- Lower half of a quadcopter's closed hub: holds the electronics and ties four arms together. Rain outside. 40 a year.
- Datum: hub's middle, x to the tail, z up, mm.
- Arm sockets: upright faces centred at (±92.2, ±99.5, 0), normals 52° off x; four M4 each, ±22 across, ±15 up; a 25 × 13 connector passes through. Each arm lifts with 70 N, 417 out from the face; in a landing its foot is pushed up with 130 N, 250 out.
- Cover at z = 22: M5 (±72, ±72), M3 (±83, ±52), on 3 mm foam squeezed to 2.
- Bottom plate at z = -26: M5 (±72, ±72), M3 (±18, ±34).
- Parachute anchor: M5 (58, 0); 8.7 mm nuts at (83, ±13).
- Tail box at x = 96: M4, y ±41, z -13 and 8. Its leads pass two rubber grommets at y ±10, z -14, each for a 10 mm hole in a 1.5 mm panel.
- Power board, underside z = -18: M3 (±42, ±22).
- Battery shelves, z = -18: M3 (±26, ±103.5). On each, at x = 0, a plug 26 wide and 12 high (z -16 to -4) passes through the hub's wall, bedded in sealant.
- Fan, 40 square, at x = -72.
- Upright nose plate, inner face x = -121. Its upper part slopes up toward the tail, 36° off level: M3, at its outer face (-116, ±41.5, 21).
- Accessory couplings in the middle of the bottom plate (x = 0, y = 0) and on the nose plate (y = 0, z = 0): the heads of four M3, y ±13 and ±6 the other way, and a lead reach in through a window with foam round it.
- USB, HDMI and vent in the floor, 12 mm barrels: (±21, 70), (0, -70).

Forty trays a year, full of bosses at odd angles, suit sintered PA12: no tool, and the powder pours out of the open top. The piece is drawn tilted by 45°, as it stands across the printer's bed.

The arms decide the structure. In flight, 70 N × 417 mm is 29 N m on a socket face; in a landing, 130 N × 250 mm is 32.5 N m. Over the 30 mm between upper and lower screws the landing makes 1080 N, or about 540 N a screw. So struts at two heights run from each face to a 14 mm corner post, and ribs go down to the floor.

Upright walls are 3 mm, the floor 2.5 mm. The posts rise to z = 22, 1 mm above the rim, so the cover bears on them and the foam is squeezed only to its 2 mm. A 6.7 mm wide flange carries that foam, behind a 1.2 mm lip.

All screws that are undone in service have seats for heat-set inserts. The nuts of the parachute's anchor lie under closed caps, which keep the floor tight.

The model, in build123d:

```python
"""Hub frame."""

import math
from build123d import *

BED_ANGLE = 45
SOCKET_X, SOCKET_Y, ARM_ANGLE = 112.5, 125.5, 52
WALL = 3
BELLY_Z = -26
FLOOR_Z = -23.5
CHINE_Z = -20
SKIRT_Z = -10
RIM_Z = 21
COVER_Z = 22
DECK_Z = 33.5
END_X, END_Y, NOSE_X, NOSE_Y, BROW_X, BROW_Z, CHIN_X, CHIN_Z = 96, 47, -120.8, 46, -110, 14, -109, -18
RIB_T, STRUT_X, STRUTS = 2.5, -63, ((2, 3, -24.5, -12), (4, 9, 12, 19.5))  # struts: half width at post and at wall, underside, top
RIM_W = 6.5
RIM_LIP = 1.2
GASKET_GAP = 2
WINDOW_GASKET_W = 3
PLATE_T = 2
APRON_X = -123
APRON_ANGLE = 36
APRON_SCREW = (-116, 41.5)
POST = (72, 72)
SMALL_POST = (83, 52)
POST_D = 14
SMALL_POST_D = 10
FLOOR_POST = (18, 34)
COUPLING_SCREW = (6, 13)
COUPLING_WINDOW = tuple(half + 3.8 for half in COUPLING_SCREW)
SHELF_Z = -18
SHELF_SCREW = (26, 103.5)
DOCK_W = 26
DOCK_H = 12
PORTS, PORT_D = ((-21, 70), (21, 70), (0, -70)), 12  # USB, HDMI and vent in the floor
FAN_X = -72
FAN_Z = -17.5
FAN_PITCH = 32
BOARD_Z = -18
BOARD_POST = (42, 22)
BOX_EAR = (41, (-13, 8))
BOX_HOLE = (10, -14)
ANCHOR_BOLT = (83, 13)
ANCHOR_NOSE_X = 58
CLINCH = (8.7, 2, 6.4, 0.9)  # M5: body and its height, shank and its length
GROMMET = dict(hole=10, panel=1.5, bore=7, outer=14, flange=2)
FACE = (42, 20, 7, 27.5)  # half width, half height of the side, half width of the ridge, half height
BLOCK_DEPTH, BLOCK_BACK_Y = 33, 36
PLUG_W = 25
PLUG_H = 13
BLOCK_SCREW = (22, 15)
PLAY = 0.3
PILOT = {2.2: 1.7, 2.9: 2.3}
X = Vector(1, 0, 0)
Z = Vector(0, 0, 1)
CUT = Mode.SUBTRACT
SIDE = Plane.XZ  # its normal is -y


def cos(degrees):
    return math.cos(math.radians(degrees))


def sin(degrees):
    return math.sin(math.radians(degrees))


def outline(points, plane=Plane.XY, radius=0):
    with BuildSketch(plane) as sketch:
        Polygon(*points, align=None)
        if radius:
            fillet(sketch.vertices(), radius)
    return sketch.sketch


def slab(points, plane, start, end, mode=Mode.ADD, radius=0):
    extrude(outline(points, plane.offset(start), radius), amount=end - start, dir=plane.z_dir, mode=mode)


def block(xs, ys, zs, mode=Mode.ADD):
    with Locations((sum(xs) / 2, sum(ys) / 2, sum(zs) / 2)):
        Box(*(abs(b - a) for a, b in (xs, ys, zs)), mode=mode)


def rods(starts, way, d, length, mode=Mode.ADD):
    """Bosses or holes of one size, each from its start along way."""
    with Locations(*(Plane(Vector(p), z_dir=way) for p in starts)):
        Cylinder(d / 2, length, align=(Align.CENTER, Align.CENTER, Align.MIN), mode=mode)


def insert_holes(starts, way, d, length, beyond=2):
    """Seats for heat-set inserts, with room for the screw's tip."""
    rods(starts, way, d + 1, length, CUT)
    rods(starts, way, d + 0.3, length + beyond, CUT)


def four(a, b):
    return [(a, b), (-a, b), (-a, -b), (a, -b)]


def both(half):
    """An outline that is symmetric about its first axis, from its upper half."""
    return [*half, *((a, -b) for a, b in reversed(half))]


def inset(points, by):
    """A clockwise outline moved inward."""
    moved = []
    for a, b, c in zip([points[-1], *points], points, [*points[1:], points[0]]):
        m, n = ((Vector(q[:2]) - Vector(p[:2])).normalized().cross(Z) for p, q in ((a, b), (b, c)))
        step = (m + n) * (by / (1 + m.dot(n)))
        moved.append((b[0] + step.X, b[1] + step.Y))
    return moved


def level(points, z):
    return [(p[0], p[1], z) for p in points]


def faceted(*rings):
    """A solid of flat facets through rings of corners; the first and the last ring are flat."""
    def face(corners):
        corners = [p for p, q in zip(corners, [*corners[1:], corners[0]]) if (p - q).length > 1e-6]
        return [Face(Wire.make_polygon(corners))] if len(corners) > 2 else []

    rings = [[Vector(p) for p in ring] for ring in rings]
    faces = face(rings[0]) + face(rings[-1])
    for low, high in zip(rings, rings[1:]):
        for a, b, c, d in zip(low, [*low[1:], low[0]], [*high[1:], high[0]], high):
            if abs((b - a).cross(c - a).dot(d - a)) < 1e-6:
                faces += face([a, b, c, d])
            else:
                faces += face([a, b, c]) + face([a, c, d]) if (a - c).length < (b - d).length else face([a, b, d]) + face([b, c, d])
    return Solid(Shell(faces)).fix()


def socket_place(sx, sy):
    return Location((sx * SOCKET_X, sy * SOCKET_Y, 0), (0, 0, math.degrees(math.atan2(sy * sin(ARM_ANGLE), sx * cos(ARM_ANGLE)))))


def spot(place, *point):
    return (place * Pos(*point)).position


def way(place, direction):
    return spot(place, direction) - place.position


def stub(across, z=0):
    """A point of the face that the rear right socket block stands on."""
    return tuple(spot(socket_place(1, 1), -BLOCK_DEPTH, across, z))


def around(quarter):
    """A clockwise ring of the hub from its rear right quarter."""
    half = [*((-p[0], *p[1:]) for p in reversed(quarter)), *quarter]
    return [*half, *((p[0], -p[1], *p[2:]) for p in reversed(half))]


FLANK, CHEEK = (57, 102), (100, 69)
STUB = [stub(y)[:2] for y in (BLOCK_BACK_Y, FACE[2], -FACE[2], -BLOCK_BACK_Y)]
RIM, SKIRT, WAIST = (around([side, FLANK, *STUB, CHEEK, (END_X, END_Y)]) for side in ((36, 95), (40, 99), (48, 88)))
BELLY = around([(44, 84), (60, 92), STUB[1], STUB[1], STUB[2], STUB[2], (92, 68), (92, 45)])
FLOOR = around([(43, 81.5), (60, 88), *[stub(y)[:2] for y in (5, 5, -5, -5)], (89.5, 68), (89.5, 44)])


def rim_outline(by):
    """The joint between frame and cover, nose included, moved inward."""
    return inset([(BROW_X, NOSE_Y), (-END_X, NOSE_Y), *RIM[1:-1], (-END_X, -NOSE_Y), (BROW_X, -NOSE_Y)], by)


def side_vents():
    """Planes on the eight walls beside the sockets, x toward the socket, each with its outward sense."""
    for sx, sy in four(1, 1):
        for a, b in ((FLANK, STUB[0]), (CHEEK, STUB[3])):
            start, end = Vector(sx * a[0], sy * a[1]), Vector(sx * b[0], sy * b[1])
            along = (end - start).normalized()
            yield Plane(start, x_dir=along, z_dir=along.cross(Z)), sx * sy * (-1 if a == FLANK else 1)


def askew(part):
    """Frame and cover are drawn as they stand in the printer, across its narrow bed."""
    with BuildPart() as standing:
        add(part, rotation=(0, -BED_ANGLE, 0))
    return standing.part


ANCHOR_BOLTS = both([ANCHOR_BOLT])
SOCKET_WINDOW = (PLUG_W / 2 + PLAY, PLUG_H / 2 + PLAY)
SLOPE = Plane((-END_X, 0, DECK_Z + PLATE_T), x_dir=(cos(APRON_ANGLE), 0, sin(APRON_ANGLE)), z_dir=(-sin(APRON_ANGLE), 0, cos(APRON_ANGLE)))


def apron_screws(depth=0):
    return [SLOPE.from_local_coords(((APRON_SCREW[0] + END_X) / cos(APRON_ANGLE), sy * APRON_SCREW[1], -depth)) for sy in (1, -1)]


def dock_section(more=0.0):
    w, h = DOCK_W / 2 + more, DOCK_H + more
    return [(-w, 0), (w, 0), (w, h - 2), (w - 2, h), (2 - w, h), (-w, h - 2)]


def grommet_seats(depth=0):
    return [(END_X - GROMMET["flange"] - depth, sy * BOX_HOLE[0], BOX_HOLE[1]) for sy in (1, -1)]


def sealed_window(face, halves, gap=0.0):
    """A window in a thickened wall, with a recess for its gasket; what covers it stands a gap off the face."""
    a, b = (half + WINDOW_GASKET_W + PLAY for half in halves)
    slab(four(a + 2, b + 0.8), face, -4.5, -2.2)
    slab(four(a, b), face, gap - GASKET_GAP, 1, CUT, 2)
    slab(four(*halves), face, -9, 0, CUT)


def fan_screws(z):
    return [(FAN_X + x, y, z) for x, y in four(FAN_PITCH / 2, FAN_PITCH / 2)[::2]]


with BuildPart() as frame:
    add(faceted(level(BELLY, BELLY_Z), level(WAIST, CHINE_Z), level(WAIST, SKIRT_Z - 2), level(SKIRT, SKIRT_Z), level(RIM, RIM_Z)))
    slab([(-88, RIM_Z), (BROW_X, RIM_Z), (NOSE_X, BROW_Z), (NOSE_X, CHIN_Z), (CHIN_X, BELLY_Z), (-88, BELLY_Z)], SIDE, -NOSE_Y, NOSE_Y)
    # The room inside, under a flange for the gasket
    floor = [(x * 0.96, y * 0.96) for x, y, *_ in FLOOR]
    add(faceted(level(floor, FLOOR_Z), level(inset(WAIST, WALL), CHINE_Z + 2), level(inset(WAIST, WALL), SKIRT_Z + 1), level(inset(SKIRT, WALL), SKIRT_Z + 2.5),
                level(inset(RIM, WALL), RIM_Z - 6.5), level(inset(RIM, RIM_W), RIM_Z - 3.5)), mode=CUT)
    slab([(-80, RIM_Z - 3.6), (BROW_X, RIM_Z - 3.6), (NOSE_X + WALL, BROW_Z - 1), (NOSE_X + WALL, CHIN_Z + 1.5), (CHIN_X + 1, FLOOR_Z), (-80, FLOOR_Z)], SIDE, WALL - NOSE_Y, NOSE_Y - WALL, CUT)
    slab(rim_outline(RIM_W + 0.2), Plane.XY, RIM_Z - 4, RIM_Z, CUT)
    slab(rim_outline(RIM_LIP), Plane.XY, COVER_Z - GASKET_GAP, RIM_Z, CUT)
    # Posts for cover, plates and board
    rods(level(four(*POST), FLOOR_Z - 1), Z, POST_D, COVER_Z - FLOOR_Z + 1)
    rods(level(four(*SMALL_POST), FLOOR_Z - 1), Z, SMALL_POST_D, COVER_Z - FLOOR_Z + 1)
    rods(level(four(*BOARD_POST), FLOOR_Z - 1), Z, 9, BOARD_Z - FLOOR_Z + 1)
    insert_holes(level(four(*POST), COVER_Z), -Z, 5, 8, 4)
    insert_holes(level(four(*POST), BELLY_Z), Z, 5, 8)
    insert_holes(level(four(*SMALL_POST), COVER_Z), -Z, 3, 6, 3)
    insert_holes(level(four(*BOARD_POST), BOARD_Z), -Z, 3, 4)
    rods(level(four(*FLOOR_POST), BELLY_Z), Z, 9, 6.8)
    insert_holes(level(four(*FLOOR_POST), BELLY_Z), Z, 3, 4, 1.2)
    # Caps over the bridle anchor's nuts, and a ribbed post for its nose
    rods(level(ANCHOR_BOLTS, FLOOR_Z - 1), Z, CLINCH[0] + 4.5, 4)
    rods([(ANCHOR_NOSE_X, 0, FLOOR_Z - 1)], Z, 11, 9)
    block((ANCHOR_NOSE_X, END_X - 2), (-RIB_T / 2, RIB_T / 2), (FLOOR_Z, BOARD_Z + 1))
    block((ANCHOR_NOSE_X - RIB_T / 2, ANCHOR_NOSE_X + RIB_T / 2), (-FLOOR_POST[1], FLOOR_POST[1]), (FLOOR_Z - 1, BOARD_Z + 1))
    rods(level(ANCHOR_BOLTS, BELLY_Z), Z, CLINCH[0] + 1, CLINCH[1] + 1, CUT)
    insert_holes([(ANCHOR_NOSE_X, 0, BELLY_Z)], Z, 5, 8, 0.5)
    rods(apron_screws(PLATE_T), -SLOPE.z_dir, 8, 8)
    insert_holes(apron_screws(PLATE_T), -SLOPE.z_dir, 3, 4)
    # Seats of the socket blocks, with ribs to the floor and struts to the posts
    for sx, sy in four(1, 1):
        place = socket_place(sx, sy)
        screws = [spot(place, -BLOCK_DEPTH, y, z) for y, z in four(*BLOCK_SCREW)]
        rods([p - way(place, X) for p in screws], -way(place, X), 9.5, 8)
        for inner, outer, low, high in STRUTS:
            slab(both([(STRUT_X, inner), (-BLOCK_DEPTH - 1, outer)]), Plane(place), low, high)
        with Locations(place):
            for y in (BLOCK_SCREW[0] - 2, 2 - BLOCK_SCREW[0]):
                block((-BLOCK_DEPTH - 9, -BLOCK_DEPTH - 1), (y - RIB_T / 2, y + RIB_T / 2), (CHINE_Z, BLOCK_SCREW[1]))
        insert_holes(screws, -way(place, X), 4, 6, 1.5)
        sealed_window(Plane(place * Plane.YZ.offset(-BLOCK_DEPTH).location), SOCKET_WINDOW)
    # Three-cornered recesses; their holes are blind
    for plane, out in side_vents():
        slab([(1.5, -6), (19, -6), (19, -18)], plane, -out, out, CUT)
        rods([plane.from_local_coords(p) for p in ((8, -8), (12, -8), (16, -8), (13, -11.3), (16.5, -11.6), (16.8, -14.8))], -plane.z_dir * out, 2, 1.8, CUT)
    for sy in (1, -1):
        lugs = [(sx * SHELF_SCREW[0], sy * SHELF_SCREW[1], SHELF_Z) for sx in (1, -1)]
        for x, y, z in lugs:
            slab([(sy * 85.5, z), (y + sy * 4.5, z), (y + sy * 4.5, z - 4), (sy * 85.5, z - 7.5), (sy * 83, z - 7)], Plane.YZ, x - 6, x + 6)
        insert_holes(lugs, -Z, 3, 4)
        slab([(x, SHELF_Z + PLATE_T + z) for x, z in dock_section(PLAY)], SIDE, -sy * 80, -sy * 102, CUT)
        slab([(-6, RIM_Z), (-4, RIM_Z - 3), (4, RIM_Z - 3), (6, RIM_Z)], SIDE, -sy * 94.6, -sy * 97, CUT)
        block((-6, 6), (sy * 96.6, sy * 99), (1.5, 3), CUT)
    # Tail box seat, grommet seats, coupling windows, floor sockets and fan posts
    ears = [(END_X, sy * BOX_EAR[0], z) for sy in (1, -1) for z in BOX_EAR[1]]
    rods([(x - 1, y, z) for x, y, z in ears], -X, 10, 9)
    for sy in (1, -1):
        slab([(END_X - 2, sy * 42), (END_X - 2, sy * 45), (SMALL_POST[0] + 1, sy * SMALL_POST[1]), (SMALL_POST[0], sy * (SMALL_POST[1] - 2.5))], Plane.XY, CHINE_Z, BOX_EAR[1][1] + 4)
    insert_holes(ears, -X, 4, 6)
    hole, panel, _, outer, flange = GROMMET.values()
    rods(grommet_seats(), -X, outer + 2, panel)
    rods(grommet_seats(), X, outer + 1, flange, CUT)
    rods(grommet_seats(), -X, hole, panel, CUT)
    rods(grommet_seats(panel), -X, outer + 1, 6, CUT)
    sealed_window(Plane((NOSE_X, 0, 0), x_dir=Z, z_dir=-X), COUPLING_WINDOW, NOSE_X - APRON_X - PLATE_T)
    sealed_window(Plane((0, 0, BELLY_Z), x_dir=X, z_dir=-Z), COUPLING_WINDOW)
    rods(level(PORTS, BELLY_Z), Z, PORT_D + 0.5, 3, CUT)
    rods(fan_screws(FAN_Z), -Z, 7, FAN_Z - FLOOR_Z + 1)
    rods(fan_screws(FAN_Z), -Z, PILOT[2.9], 7, CUT)

result = askew(frame.part)
```
